A germicidal lamp's 4 mm lead has to cross a duct of contaminated air without letting any of it out, at each end of the lamp, so 800 passages are needed a year. Taking the lead's hole in the front face of a 1.5 mm baffle as datum, the lamp holder's 9.8 mm spigot enters there by 3 mm, the duct's back wall is 125.5 mm behind, and the lead must leave through a 1.5 mm side wall whose outer face is 163 mm to the side, at a point 60 mm behind the datum. The joints at both walls must hold 500 Pa and withstand decontamination gas.

A lead through two grommets would leave two rubber seals in dirty air. A continuous tube, welded where it passes each wall, keeps the lead outside the duct altogether.

The holder's 9.8 mm spigot sets the bore at 10 mm, which also passes a 4 mm lead easily. With a 1 mm wall the tube is 12 mm outside. It is 304, so it can be TIG welded to stainless walls, and it is passivated afterwards.

One 90° bend joins the two directions. Its centre-line radius is 36 mm, three diameters, so the tube stays round and the lead can be pushed through. The outer wall thins to about 1 x 36 / 42 = 0.86 mm there.

A 24 mm straight leads in from the baffle and gives the bender something to grip. The other straight is 135 mm and ends 8 mm beyond the side wall's outer face, which leaves an edge for a weld all round.

The part in CadQuery (millimetres):

```python
"""Conduit. Leads a UV holder's cable through the return duct to the side hollow; it is welded gas-tight at both ends."""

import cadquery as cq

INSIDE = 1232
T = 1.5
WALL = INSIDE / 2
OUTER = WALL + T
UV_LENGTH = 894
CONDUIT, CONDUIT_LEG, CONDUIT_R = (12, 1), 24, 36
HOLDER = 14
CONDUIT_X = UV_LENGTH / 2 + 0.5 + HOLDER / 2
CONDUIT_RUN = OUTER + 8 - CONDUIT_X - CONDUIT_R

(d, wall), reach = CONDUIT, CONDUIT_LEG + CONDUIT_R
path = (
    cq.Workplane("XY")
    .moveTo(0, 0)
    .lineTo(0, CONDUIT_LEG)
    .tangentArcPoint((CONDUIT_R, reach), relative=False)
    .lineTo(CONDUIT_R + CONDUIT_RUN, reach)
    .wire()
)
conduit = cq.Workplane("XZ").circle(d / 2).circle(d / 2 - wall).sweep(path)

result = conduit
```
